A flight controller with inertial sensors sits on a flat laminate deck in a six-rotor drone, and the rotors' vibration must be softened before it reaches the sensors. Its case has a flat base of 48 x 72 mm and weighs 87 g. Rotors turn at about 2,550 rpm in the hover with a full tank, and the aircraft pulls up to 4.7 g at full thrust with an empty one. The part between case and deck is stuck to both, and must let the controller be peeled off for a change. It should not show beyond the case. Yearly need: 200.

Foam is the simplest spring for 87 g. I cut the pad from 10 mm sheet on the laser, with no tool to pay for. It is a 10 mm square, and each case stands on four of them, so the yearly need comes to 800 squares. All lie 5 mm or more inside the case's edges, so no edge sticks out to be caught or peeled by accident.

A full pad would be far stiffer than such a light case needs. I choose a very soft foam, which 10 kPa presses down by a quarter. The squares' 400 mm² carries 4.0 N at 4.7 g, just those 10 kPa, so the foam stays far from being crushed flat. All corners have R1, so that peeling does not start a tear. 
The rotors' vibration sets the squares' size and thickness. Even in this foam, a 3 mm frame of 44 x 68 mm, 12 mm wide, would be a spring of 28 N/mm, and 87 g on it would swing at 90 Hz. A spring softens only what comes faster than 1.4 times its own frequency, here 128 Hz. The hover shakes the deck at 42 Hz with each turn and at 85 Hz with the two blades, so the frame would make both worse.

Together the four squares make 1.6 N/mm and 22 Hz, and let about a third of the 42 Hz through. They stand 28 x 42 mm apart, centre to centre, so that an evenly filled case also rocks at about 21 Hz. Right under its corners they would let it rock at up to 29 Hz, close to the 31 Hz of the hover with an empty tank. The case stands 10 mm over the deck and clears the canopy by about 3.5 mm. With an empty tank the rotors hover at about 1,890 rpm, or 31 Hz, and the squares let about nine tenths of that through, so there they hardly help; the blades' 63 Hz they still cut to about an eighth. How much vibration they take out at rotor speed has to be measured in flight.

Tight leads would carry the vibration past the foam. I ask the designer of the wiring to let all the case's leads hang slack. The three that cross the narrow gaps to the neighbouring modules need a bow 30 mm long, not a straight 10 mm, and meet the case 14 mm over the deck.

The model, in CadQuery, is one of the four equal squares:

```python
"""Damping pad."""

import cadquery as cq

DAMPER_W, DAMPER_T = 10, 10  # the foam square's width and thickness


def make_damping_pad():
    """One of four squares; they are stuck under the case 28 x 42 apart, so that it rocks no faster than it bounces."""
    return (
        cq.Workplane("XY")
        .rect(DAMPER_W, DAMPER_W)
        .extrude(DAMPER_T)
        .edges("|Z")
        .fillet(1)
    )


result = make_damping_pad()
```
